The link makes a prosthetic finger's middle joint bend along with its knuckle.

Datum is the knuckle's axis; "up" is toward the fingertip with the finger straight. The link's first pin is fixed 6 mm toward the hand's back and 9 mm up. Its second is in the fingertip's core, 35.7 mm from the first. Each pin runs in a bush 3 mm outside and 3 mm long, between ears 3.2 mm apart.

- A worm wheel, 15.3 mm across, sits on the knuckle's axis. With the finger shut, the line between the pins passes 6.0 mm from that axis, level with a point 9 mm from the first pin.
- The middle joint's bush, 4 mm across, is 3.8 mm to the back of that line, 26 mm from the first pin, when the finger is wide open.
- A return spring of 0.6 mm wire hooks on 3 mm from the second pin, at 86 degrees to the line, toward the back. Its hook is 1.9 mm wide inside.

It carries 320 N, push or pull. 600 a year.

A straight bar would run into the wheel, whose rim reaches 1.65 mm past the line of the pins. So the link bows toward the back there: its middle lies 3.9 mm off the line, and about 0.3 mm stays free to the teeth. Further on it leans slightly the other way, to clear the middle joint's bush.

The bow is where it is weakest. The section is 3 x 3.4 mm, so 320 N bend it with 320 x 3.9 / 5.8 = 215 MPa and add 31 MPa directly. 7075-T6 takes that at a third of steel's weight. It is milled from plate, as a bent strip would not hold the gap to the wheel.

The 3 mm thickness leaves 0.1 mm on each side between the ears. Both eyes are 4.4 mm across, with 0.7 mm of wall round the bush. The horn for the spring is thinned to 1.2 mm so that the hook fits over it, and has a 1 mm hole.

CAD program (CadQuery, mm):

```python
"""Link. Its origin is the first pin, midway between the ears; z runs to the second pin, y toward the hand's back."""

import math
import cadquery as cq

PROXIMAL_LENGTH = 35
KNUCKLE_ANGLE, MIDDLE_ANGLE = 6, 35  # the open hand
DOWEL_D = 2
BUSH_WALL = 0.5
LINK_EYE_D = DOWEL_D + 2 * BUSH_WALL
LINK_ROOT, LINK_TIP = (6, 9), (-4.5, 9.5)  # on the base, on the distal core
LINK_THICK, EYE_R = 3, 2.2
HORN_THICK, HORN_R, HORN_ANGLE, HORN_EYE_R, HORN_HOLE = 1.2, 3, 86, 1.3, 1


def turned(point, angle):
    c, s = math.cos(math.radians(angle)), math.sin(math.radians(angle))
    return point[0] * c - point[1] * s, point[0] * s + point[1] * c


tip_y, tip_z = turned(LINK_TIP, MIDDLE_ANGLE)
LINK_END = turned((tip_y, PROXIMAL_LENGTH + tip_z), KNUCKLE_ANGLE)
LINK_LENGTH = math.dist(LINK_ROOT, LINK_END)
HORN = (HORN_R * math.sin(math.radians(HORN_ANGLE)), LINK_LENGTH + HORN_R * math.cos(math.radians(HORN_ANGLE)))


def belt(circles):
    """The side outline (y, z) of a belt laid anticlockwise round circles (u, v, r); a negative r lies outside it."""
    spot = lambda c, a: (c[0] + c[2] * math.sin(a), c[1] - c[2] * math.cos(a))
    pairs = list(zip(circles, circles[1:] + circles[:1]))
    ways = [math.atan2(b[1] - a[1], b[0] - a[0]) + math.asin((a[2] - b[2]) / math.dist(a[:2], b[:2])) for a, b in pairs]
    outline = cq.Workplane("YZ").moveTo(*spot(circles[0], ways[0]))
    for (a, b), here, then in zip(pairs, ways, ways[1:] + ways[:1]):
        sweep = (then - here) % math.tau if b[2] > 0 else -((here - then) % math.tau)
        outline = outline.lineTo(*spot(b, here)).threePointArc(spot(b, here + sweep / 2), spot(b, then))
    return outline.close()


def link_side():
    """Bowed over the worm wheel, and back under the middle pivot."""
    under, over = ((y, LINK_LENGTH + z, -1.6) for y, z in (turned(root, -HORN_ANGLE) for root in ((2.9, 3.5), (-2.9, 2.5))))
    return belt([(0, 0, EYE_R), (-2.6, 9.5, 8.2), (8.9, 27, -7.8), under, (*HORN, HORN_EYE_R), over, (0, LINK_LENGTH, EYE_R), (3, 26.6, 5.4), (-5.8, 9.3, -8)])


def horn_relief():
    corners = [turned(p, -HORN_ANGLE) for p in ((-4, EYE_R + 0.1), (4, EYE_R + 0.1), (4, 8), (-4, 8))]
    return [(y, LINK_LENGTH + z) for y, z in corners]


link = link_side().extrude(LINK_THICK / 2, both=True)
for x in (-LINK_THICK / 2, HORN_THICK / 2):  # the horn is thinned for the spring's hook
    link = link.cut(
        cq.Workplane("YZ", origin=(x, 0, 0)).polyline(horn_relief()).close().extrude((LINK_THICK - HORN_THICK) / 2)
    )
holes = (
    cq.Workplane("YZ", origin=(-LINK_THICK, 0, 0))
    .pushPoints([(0, 0), (0, LINK_LENGTH)])
    .circle(LINK_EYE_D / 2)
    .pushPoints([HORN])
    .circle(HORN_HOLE / 2)
    .extrude(2 * LINK_THICK)
)

result = link.cut(holes)
```
